We need the equipment deck that hangs under a research quadcopter. Datum: the middle of its four hangers, y aft.

- Four M3 hangers hold it at (±39.5, ±24); four M3 posts hang below at (±45.5, ±42).
- On top, the computer covers x = ±31.5, y = -40 to 63, with M3 ears at (±38, -11) and (±38, 54). Its 40 mm fan, centred at y = 39.5, draws from below.
- Underneath, a radio covers x = ±34, y = -71 to 20, with M2.5 threads at (±27, -67.5) and (±27, 13.5).
- At y = 75: a lamp and two buttons, M7, at x = -7.5, 7.5 and 22.5; and an antenna block at x = -23.5 with two 2.2 mm screws at y ± 3 and a 3 mm whip 4.2 mm to its right.
- Leads with plugs already fitted drop past x = ±47, y = -35 to 0.

Labs bolt up to 0.5 kg of their own, anywhere they like, ahead of the computer; landings reach three times gravity. 300 a year.

Every interface is a hole in one plane, so the deck is a flat plate: 2 mm phenolic laminate, routed, with no tooling and no conductor near the antenna.

Labs' hole patterns can't be foreseen. A grid of 3.2 mm square holes at 5.4 mm pitch takes M3 screws every 5.4 mm and lightens the plate; a load whose holes are spaced otherwise goes on an adapter plate drilled to the grid. Ahead of the computer the radio covers it from below, so the radio has to come off, or go on spacers, before a load is bolted there. Either way the computer comes off first, because it covers the radio's two rear screws. With the load on the front row, at y = -67.5, 0.5 x 9.81 x 3 = 14.7 N acts 43.5 mm ahead of the front hangers. About 27 mm of solid width remains there between window, slots and holes, so the stress is about 35 MPa, which the laminate bears.

A 42 x 91 mm window feeds the fan, whose inlet lies just behind the radio. On each side a 36 x 5 mm slot opens to the edge through a 4 mm gap, so leads are laid in sideways and no plug has to pass.

The outline is 105 mm wide and narrows aft to a tail for the buttons, lamp and antenna block.

The model, in build123d:

```python
"""Deck."""

import math
from build123d import *

CLEAR = {1.6: 1.8, 2: 2.2, 2.2: 2.5, 2.5: 2.9, 3: 3.4}  # clearance holes
PLATE = 2
CORNER_R = 2  # of routed outlines and windows
LEAD_INLET = 4
DECK_OUTLINE = [(33, -76), (44, -58), (52.5, -52), (52.5, 56), (44, 66), (35, 66), (31, 83)]
TAIL_Y, SWITCH_D = 75, 7  # the deck's tail, 107 mm under the blades and roofed by the battery
TAIL = {"whips": (-23.5, TAIL_Y), "lamp": (-7.5, TAIL_Y), "stop": (7.5, TAIL_Y), "arm": (22.5, TAIL_Y)}
WHIP_X = 4.2
WHIP_SCREW_Y = 3
GRID, GRID_HOLE, GRID_R, GRID_COLUMNS, GRID_ROWS, GRID_Y = 5.4, 3.2, 0.8, 13, 24, -67.5
DECK_WINDOW, DECK_WINDOW_Y = (42, 91), 14  # air for the computer's fan
DECK_SLOT, DECK_SLOT_AT = (36, 5), (47, -17)  # leads to the radio and to what the posts carry
HANGER = (39.5, 24)
CAGE_POST = (45.5, 42)
COMPUTER_EARS = [(x, y) for x in (-38, 38) for y in (-11, 54)]
RADIO_SCREWS = [(x * 5 * GRID, GRID_Y + row * GRID) for x in (-1, 1) for row in (0, 15)]


def quarters(x, y):
    return [(x, y), (-x, y), (-x, -y), (x, -y)]


def mirrored(half):
    """A line from its half at +x, and on through its mirror image."""
    return [*half, *((-x, y) for x, y in reversed(half) if x)]


def both_sides(half):
    """An outline from its half at +x."""
    return anticlockwise(mirrored(half))


def anticlockwise(points):
    area = sum(a[0] * b[1] - b[0] * a[1] for a, b in zip(points, [*points[1:], points[0]]))
    return list(points) if area > 0 else list(reversed(points))


def grid_holes():
    """The places of the deck's square holes, less those at the window, at the radio's screws and at the two front corners."""
    places = [((column - (GRID_COLUMNS - 1) / 2) * GRID, GRID_Y + row * GRID) for row in range(GRID_ROWS) for column in range(GRID_COLUMNS)]
    return [(x, y) for x, y in places
            if (abs(x) > DECK_WINDOW[0] / 2 + 3 or abs(y - DECK_WINDOW_Y) > DECK_WINDOW[1] / 2 + 3) and (y > GRID_Y or abs(x) < 30) and all(math.dist((x, y), s) > 1 for s in RADIO_SCREWS)]


WHIP_SCREWS = [(0, -WHIP_SCREW_Y), (0, WHIP_SCREW_Y)]


def brick(size, radius):
    with BuildPart() as block:
        with BuildSketch():
            RectangleRounded(*size[:2], radius)
        extrude(amount=size[2])
    return block.part


with BuildPart() as deck:
    with BuildSketch() as outline:
        Polygon(*both_sides(DECK_OUTLINE), align=None)
        fillet(outline.vertices(), CORNER_R)
        with Locations((0, DECK_WINDOW_Y)):
            RectangleRounded(*DECK_WINDOW, 2 * CORNER_R, mode=Mode.SUBTRACT)
        with Locations(DECK_SLOT_AT, (-DECK_SLOT_AT[0], DECK_SLOT_AT[1])):
            SlotOverall(*DECK_SLOT, rotation=90, mode=Mode.SUBTRACT)
        with Locations(*mirrored([(DECK_SLOT_AT[0] + DECK_SLOT[1], DECK_SLOT_AT[1])])):
            Rectangle(2 * DECK_SLOT[1], LEAD_INLET, mode=Mode.SUBTRACT)
        with Locations(TAIL["lamp"], TAIL["stop"], TAIL["arm"]):
            Circle(SWITCH_D / 2 + 0.1, mode=Mode.SUBTRACT)
        with Locations(TAIL["whips"]):
            with Locations((WHIP_X, 0)):
                Circle(CLEAR[3] / 2, mode=Mode.SUBTRACT)
            with Locations(*WHIP_SCREWS):
                Circle(CLEAR[2.2] / 2, mode=Mode.SUBTRACT)
        with Locations(*quarters(*HANGER), *quarters(*CAGE_POST), *COMPUTER_EARS):
            Circle(CLEAR[3] / 2, mode=Mode.SUBTRACT)
        with Locations(*RADIO_SCREWS):
            Circle(CLEAR[2.5] / 2, mode=Mode.SUBTRACT)
    extrude(amount=PLATE)
    with Locations(*grid_holes()):
        add(brick((GRID_HOLE, GRID_HOLE, PLATE), GRID_R), mode=Mode.SUBTRACT)

result = deck.part
```
